An air conditioner's thin sheet cover presses a level foam bar, 11 mm high and 416 mm long, against the shelf that parts outdoor air from cabinet air, and it has no screws along that bar. A stiffener on the cover's back must keep it within 0.25 mm of the bar's set height against 20 kPa of foam pressure, in damp air from -40 to 55 °C; the maker needs 2,000 a year. Measured down from the bar's lower edge, the room runs from 4 mm, under the shelf's insulation, to 22 mm, above the cover's lining; the case's side lips stand 416 mm apart, and a 2.5 mm capillary tube rises 189 mm left of the middle, its axis 23 mm behind the cover's back. A 12 mm drain hose hangs 46 mm left of the middle, its axis 31 mm behind the cover's back; its clip, 10 to 17 mm below the bar's lower edge, reaches forward to 21 mm behind the cover's back.

The foam loads the cover with 0.02 x 11 = 0.22 N/mm, and only depth behind the sheet can resist that. I fold a channel from 1 mm galvanised steel DX51D, 18 mm deep and 412 mm long, with a 14 mm foot and a 10 mm rear lip. Its second moment is about 1,950 mm⁴, so at full section it bows 5 x 0.22 x 412⁴ / (384 x 210,000 x 1,950) = 0.20 mm.

The foot lies flat on the cover for spot welds, so no screw heads show in front. The channel's top is 5 mm below the foam bar, which puts the support close to the load.

At full depth the left end would leave less than 4 mm in front of the capillary, which is little for a thin tube that shakes with the compressor. The last 26 mm at each end are therefore only 12 mm deep, which leaves almost 10 mm in front of the tube. Bending moment is small there. The profile is laser-cut, folded, and powder coated once it is welded on.

The drain hose's clip limits the full depth. A channel 25 mm deep would bow only 0.09 mm, but its rear lip would run 4 mm into the clip's ear. At 18 mm there is almost 3 mm in front of the clip, and the bow is still within 0.25 mm.

The model, in build123d:

```python
"""Cover rail.

x = 0 is the middle, y = 0 the cover's front face, 1 mm before its back; z points up, and the foam bar's lower edge lies at z = 243.
"""

from build123d import *

T = 1  # panels; every inside bend radius is one thickness
CASE_W = 446
FLANGE = 20  # here it only helps to set how far the end cuts reach
BOTTOM = FLANGE
FRAME_W = CASE_W + 2 * FLANGE
HOOD_W = FRAME_W + T
RAIL_TOP, RAIL_DEPTH, RAIL_FOOT, RAIL_LIP = 238, 18, 14, 10
RAIL_L, RAIL_FULL, RAIL_END_DEPTH = 412, 360, 12


def fold(plane, points, length, t=T):
    """A strip folded along these corners of one of its faces, with the metal on the left, length wide about the plane."""
    path = [Vector(*p) for p in points]
    ways = [(b - a).normalized() for a, b in zip(path, path[1:])]
    lefts = [Vector(-way.Y, way.X) for way in ways]
    other = [p + (a + b) * (t / (1 + a.dot(b))) for p, a, b in zip(path, lefts[:1] + lefts, lefts + lefts[-1:])]
    with BuildSketch(plane, mode=Mode.PRIVATE) as section:
        Polygon(*path, *other[::-1], align=None)
        for k in range(1, len(path) - 1):
            inside, outside = (other[k], path[k]) if ways[k - 1].cross(ways[k]).Z > 0 else (path[k], other[k])
            fillet(section.vertices().sort_by_distance(inside)[0], t)
            fillet(section.vertices().sort_by_distance(outside)[0], 2 * t)
    extrude(section.sketch, amount=length / 2, both=True)


def block(xs, ys, zs, mode=Mode.ADD):
    """A box between these limits."""
    with Locations((min(xs), min(ys), min(zs))):
        Box(*[abs(b - a) for a, b in (xs, ys, zs)], align=Align.MIN, mode=mode)


def notch_sides(x, ys, zs):
    """Cuts away what lies further out than x, left and right."""
    for side in (-1, 1):
        block((side * x, side * HOOD_W), ys, zs, Mode.SUBTRACT)


rear = T + RAIL_DEPTH
with BuildPart() as rail:  # holds the cover to the gasket's cross bar within 0.25; its depth clears the drain hose's clip, and its ends the capillary
    fold(Plane.YZ, [(rear, RAIL_TOP - RAIL_LIP), (rear, RAIL_TOP), (T, RAIL_TOP), (T, RAIL_TOP - RAIL_FOOT)], RAIL_L)
    notch_sides(RAIL_FULL / 2, (T + RAIL_END_DEPTH, rear), (BOTTOM, RAIL_TOP))

result = rail.part
```
